A small pressure vessel feeds clean fluid to a mill's shaft seal. Its top must open for cleaning and carry the vessel's fittings. Positions are x, y in mm from the vessel's axis.

- Vessel flange: 216 mm outside, 160 mm bore, six M8 threads on a 194 mm circle, the first on the x axis; flat gasket, 2 mm.
- M14 x 1.5 fittings: pressure gauge (0, 0), pressure switch (-40, 0), gas valve (45, 0), safety valve (28, 48).
- M20 x 1.5 filler plug: (-25, 48).
- All fittings have 10 mm of thread and seal on a flat face.
- Working pressure 4.5 bar; the safety valve opens at 6 bar.
- Warm fluid inside, paint splashes outside.
- 60 a year.

A flat disc is the simplest lid that gives every fitting a flat face to seal on. At 6 bar the pressure over the 160 mm bore lifts it with 12 kN, or 2 kN for each M8 bolt.

I make it 12 mm thick, 216 mm across. Taken as a plate held at the bolt circle with pressure over all of it, it sees about 49 MPa. Even doubled at the edges of the holes, that is below half the yield of 304. The thickness also takes the fittings' full 10 mm of thread, so no bosses need to be welded on.

The five ports are tapped straight into the disc, and the bolts pass through six 9 mm holes. The blank is laser cut from 304 plate, drilled, tapped and polished. With no welding there is no distortion at the gasket.

The part in FreeCAD (millimetres):

```python
"""Pot lid."""

from math import cos, radians, sin

import FreeCAD as App
import Part
from FreeCAD import Vector


def ring(count, d, start=0):
    return [(d / 2 * cos(a), d / 2 * sin(a)) for a in (radians(start + 360 * k / count) for k in range(count))]


GLAND_D = 20
POT_FLANGE_D = 216
POT_LID_T = 12
POT_BOLTS = ring(6, 194)
PORT_D = 14
POT_PORTS = [(0, 0), (-40, 0), (45, 0), (28, 48)]
POT_FILLER = (-25, 48)

d = POT_FLANGE_D
t = POT_LID_T
holes = [(9, POT_BOLTS), (PORT_D, POT_PORTS), (GLAND_D, [POT_FILLER])]

result = Part.makeCylinder(d / 2, t)
for size, points in holes:
    result = result.cut([Part.makeCylinder(size / 2, t, Vector(x, y, 0)) for x, y in points])

Part.show(result)
```
